A fitter reaches a drive belt through an opening in an upright electrical panel. The opening needs a lid that keeps fingers and loose wires away from the belt.

- Panel: 2 mm sheet with a bare zinc surface, earthed. The lid must be earthed through it, without a wire of its own.
- Opening, whose centre is the datum: 126 mm wide, 100 high.
- M4 threads in the panel: 73 mm to each side, 35 mm above and below.
- Neighbours on the panel: a filter 85 mm to the left, switchgear 67 mm above, the panel's edge 90 mm to the right, and a bend 67 mm below.
- No load but handling. It comes off for belt checks with one hex key.
- Dry cabinet, some oil mist. Quantity: 200 a year.

With no load to carry, the lid is a flat plate of 1.5 mm galvanised sheet, laser-cut and left unpainted. Bare zinc on bare zinc earths it through its screws and its face; paint would need masked spots or a separate lead.

It measures 160 x 116 mm. That laps the opening by 17 mm at each side and 8 mm above and below, and stays clear of the filter, the switchgear and the bend. The wider laps are at the sides because the screws sit there, 10 mm outside the opening and 7 mm from the lid's edge.

Four 4.5 mm holes give the M4 screws 0.25 mm of play all round. The corners have a 4 mm radius, so they don't catch wires or hands.

CAD program (FreeCAD, mm):

```python
"""Hatch cover."""

import FreeCAD as App
import Part
from FreeCAD import Vector

UP = Vector(0, 0, 1)
CLEAR = {3: 3.4, 4: 4.5, 5: 5.5, 6: 6.6, 8: 9, 10: 11}


def grid(us, vs):
    return [(u, v) for u in us for v in vs]


def pair(half, middle=0):
    return (middle - half, middle + half)


SKIN = 1.5
HATCH_COVER = (160, 116)
HATCH_HOLES = grid(pair(73), pair(35))


def on_z(z, points):
    return [Vector(x, y, z) for x, y in points]


def drill(shape, points, way, d, depth):
    return shape.cut([Part.makeCylinder(d / 2, depth, p, way) for p in points])


length, width = HATCH_COVER
part = Part.makeBox(length, width, SKIN, Vector(-length / 2, -width / 2, 0))
corners = [e for e in part.Edges if e.BoundBox.ZLength > SKIN / 2]
part = part.makeFillet(4, corners)
part = drill(part, on_z(0, HATCH_HOLES), UP, CLEAR[4], SKIN)

result = part
Part.show(result)
```
